The housing of a 60 mm axial fan for a router carries the motor and guides the air. Datum: middle of the outlet face, z toward the outlet, in mm.

1. Outside: 60 x 60 x 25. Rubber mounts grip a 3 thick flange through 4.3 holes on a 50 square; their tails pass the inlet flange too.
2. Motor: its bearing tube, 7.95 across, comes from the inlet side. Its base lies at z -4.5, with M2 threads on a 16 circle at 60°, 180° and 300°. An electronics disc 27 across and 1 thick lies under the base.
3. Impeller: 54.6 across, from z -3.5 to -24.5.
4. Four leads, 1.1 thick, leave the motor toward +x. They must reach the side x 30 below the outlet flange, clear of rotor and air.
5. Air up to 50 °C; UL 94 V-0.
6. 16,000 a year.

At 16,000 a year the frame is injection moulded, in PBT-GF30 V0, which is stiff and meets the flame class. The mould opens along the axis, and two slides form the waist between the 3 mm flanges.

The bore is 56 mm near the outlet and widens by 0.4 mm toward the inlet for draft, so the blades clear it by 0.7 to 0.9 mm. Both ends flare for the air.

Three struts hold the motor's seat. Three posts bring it down to z -4.5; M2 screws go in from the outlet face, with heads sunk 1.8 mm so that a label can cover them. The 8 mm hole for the bearing tube is reamed, since it centres the rotor.

Two struts are 4 mm wide. The third is 8.5 mm wide, with a channel 6.3 mm wide and 1.6 mm deep for the leads. At the rim the channel dives under a small keeper, which leaves a 1.2 mm slit to slip the leads in one by one.

CAD program (CadQuery, mm):

```python
"""Fan frame. Origin in the middle of the outlet face, as for impeller and motor."""

import cadquery as cq
from math import cos, hypot, radians, sin, tan

FAN_S = 60
FAN_SQUARE = 50
FAN_HOLE = 4.3
FAN_T, FAN_FLANGE, FAN_CORNER, BARREL = 25, 3, 4, 59
DRAFT = tan(radians(0.6))
BORE, FLARE, FLARE_DEPTH, RIM = 56, 64, 2.5, 1
SEAT_D, STRUT_W, STRUT_BLEND = 34, 4, 2
SEAT_T, RECESS_D, BOSS_D, BOSS_H = 1.5, 28, 11, 4.5
STRUTS = [(120, -1), (240, -4)]  # direction, offset from the axis
DUCT_Y, DUCT_W = -4, 8.5  # the third strut, which carries the leads
CHANNEL_X, CHANNEL_W, CHANNEL_DEPTH = 9, 6.3, 1.6
KEEPER_W, KEEPER_T, KEEPER_GAP, CHUTE = 1.5, 0.8, 1.2, 2.5  # at the rim the leads dive under a hook
TUBE_D = 8
M2_CLEAR = 2.4
M2_HEAD_ROOM = 4.4
M2_SUNK = 1.8
POST_D, POST_CIRCLE = 7, 16
POSTS = [(POST_CIRCLE / 2 * cos(radians(angle)), POST_CIRCLE / 2 * sin(radians(angle))) for angle in (60, 180, 300)]

half, waist = FAN_S / 2, FAN_T / 2 - FAN_FLANGE

frame = (
    cq.Workplane("XY")
    .rect(FAN_S, FAN_S)
    .extrude(-FAN_T)
    .edges("|Z")
    .fillet(FAN_CORNER)
    .rarray(FAN_SQUARE, FAN_SQUARE, 2, 2)
    .hole(FAN_HOLE)
)

# between the flanges, drafted for two slides
gap = (
    cq.Workplane("XZ", origin=(0, 0, -FAN_T / 2))
    .polyline([(0, half * DRAFT - waist), (half, -waist), (half, waist),
               (0, waist - half * DRAFT), (-half, waist), (-half, -waist)])
    .close()
    .extrude(half, both=True)
)
barrel = cq.Workplane("XY").circle(BARREL / 2).extrude(-FAN_T)

# bore, flared at both ends
bore = (
    cq.Workplane("XZ")
    .polyline([(0, 0), (0, -FAN_T), (FLARE / 2, -FAN_T), (BORE / 2 + 2 * waist * DRAFT, FLARE_DEPTH - FAN_T),
               (BORE / 2, -FAN_FLANGE), (BORE / 2, -FLARE_DEPTH), (FLARE / 2, 0)])
    .close()
    .revolve(360, (0, 0), (0, 1))
    .intersect(cq.Workplane("XY").rect(FAN_S - 2 * RIM, FAN_S - 2 * RIM).extrude(-FAN_T))
)
frame = frame.cut(gap).union(barrel).cut(bore)

# motor seat and struts
spider = cq.Workplane("XY").circle(SEAT_D / 2).extrude(-FAN_FLANGE)
for angle, shift, width in [(0, DUCT_Y, DUCT_W), *[(*strut, STRUT_W) for strut in STRUTS]]:
    spider = spider.union(
        cq.Workplane("XY")
        .transformed(rotate=(0, 0, angle))
        .center(FLARE / 4, shift)
        .rect(FLARE / 2, width)
        .extrude(-FAN_FLANGE)
    )
spider = (
    spider.edges("|Z")
    .filter(lambda e: hypot(e.Center().x, e.Center().y) < SEAT_D / 2 + 1)
    .fillet(STRUT_BLEND)
    .intersect(cq.Workplane("XY").rect(FAN_S, FAN_S).extrude(-FAN_FLANGE))
)
recess = cq.Workplane("XY", origin=(0, 0, -SEAT_T)).circle(RECESS_D / 2).extrude(-FAN_FLANGE)
boss = cq.Workplane("XY").circle(BOSS_D / 2).extrude(-BOSS_H)
posts = cq.Workplane("XY").pushPoints(POSTS).circle(POST_D / 2).extrude(-BOSS_H)

frame = (
    frame.union(spider)
    .cut(recess)
    .union(boss)
    .union(posts)
    .pushPoints(POSTS)
    .cboreHole(M2_CLEAR, M2_HEAD_ROOM, M2_SUNK)
    .pushPoints([(0, 0)])
    .hole(TUBE_D)
)

# channel of the leads; it opens into the seat's recess
channel = (
    cq.Workplane("XZ", origin=(0, DUCT_Y, 0))
    .polyline([(CHANNEL_X, 0), (CHANNEL_X, -CHANNEL_DEPTH), (half - CHUTE, -CHANNEL_DEPTH),
               (half, -CHANNEL_DEPTH - CHUTE), (half, 0)])
    .close()
    .extrude(CHANNEL_W / 2, both=True)
)
keeper = (
    cq.Workplane("XY")
    .box(KEEPER_W, CHANNEL_W - KEEPER_GAP, KEEPER_T, centered=False)
    .translate((half - KEEPER_W, DUCT_Y - CHANNEL_W / 2, -KEEPER_T))
)

result = frame.cut(channel).union(keeper)
```
